Two cable looms, 18 and 14 mm thick, rise through a window in the deck of a robot's turret. Below the deck they lie in a loop that winds and unwinds as the waist turns ±170°. Something must hold them at the window so that this pull never reaches the connectors above. Allow 100 N sideways, 35 mm above the deck.

Measure from the waist axis and the deck's milled top. Left is as seen from in front of the robot, facing it. The window is 44 mm long fore and aft and 40 mm wide, with its middle 112 mm behind the axis on the centre line. The looms come up side by side along its left edge, 122 and 102 mm behind the axis. Two M5 threads, 11 mm deep, lie 37 mm left of the centre line, 124 and 100 mm behind the axis.

The window must stay clear. A fitter secures the looms by hand. 24 a year, indoors, under a hood.

An angle does this: a foot on the deck and a wall that rises flush with the window's left edge, so the looms lie flat against it and the opening stays free. It is laser cut from 3 mm mild steel, bent once and zinc plated.

The wall is as long as the window, 44 mm, and 45 mm high. 100 N at 35 mm is 3.5 N m, which gives about 52 MPa at the bend.

Cable ties hold the looms. Each tie sits in a pair of notches, 2 mm deep and 6 mm high, in the wall's two side edges, so it can't slide up or down. There are two pairs, at 19 and 35 mm, because a single tie would let the looms pivot. The foot has two 5.5 mm holes over the M5 threads, far enough from the bend for the screw heads to sit flat.

The model, in CadQuery:

```python
"""Harness bracket. Stands on the deck at the harness window's edge; two ties hold both looms to it, and take the pull of the waist's loop.
The origin lies on the waist axis at the deck's top; x points forward, z up, and -y to the left as seen from in front of the robot."""

import cadquery as cq

HARNESS_WINDOW = (-112, 44, 40)  # through the deck: x, length, width
LOOM_BRACKET, LOOM_SCREWS, LOOM_TIES, TIE_NOTCH = (25, 45), [(-124, 37), (-100, 37)], (19, 35), 2  # beside it: foot and height; the screws' x and their distance to the left; heights of the ties; depth of their notches
SHEET = 3.04
CLEAR = {3: 3.4, 4: 4.5, 5: 5.5, 6: 6.6, 8: 9, 10: 11, 12: 13.5, 14: 15.5, 16: 18}


def on_deck(places):
    return [(x, -z) for x, z in places]


x, long, wide = HARNESS_WINDOW
edge, (foot, high) = -wide / 2, LOOM_BRACKET
bend = 2 * SHEET  # outside radius; the inside radius is SHEET

notches = (
    cq.Sketch()
    .push([(k * long / 2, z) for k in (-1, 1) for z in LOOM_TIES])
    .rect(2 * TIE_NOTCH, 6)
    .reset()
    .vertices()
    .fillet(1)
)

bracket = (
    cq.Workplane("YZ", origin=(x - long / 2, 0, 0))
    .moveTo(edge - foot, 0)
    .lineTo(edge - bend, 0)
    .tangentArcPoint((edge, bend), relative=False)
    .lineTo(edge, high)
    .lineTo(edge - SHEET, high)
    .lineTo(edge - SHEET, bend)
    .tangentArcPoint((edge - bend, SHEET), relative=False)
    .lineTo(edge - foot, SHEET)
    .close()
    .extrude(long)
    .copyWorkplane(cq.Workplane("XY"))
    .pushPoints(on_deck(LOOM_SCREWS))
    .circle(CLEAR[5] / 2)
    .cutBlind(SHEET)
    .copyWorkplane(cq.Workplane("XZ", origin=(x, edge, 0)))
    .placeSketch(notches)
    .cutBlind(SHEET)
)

result = bracket
```
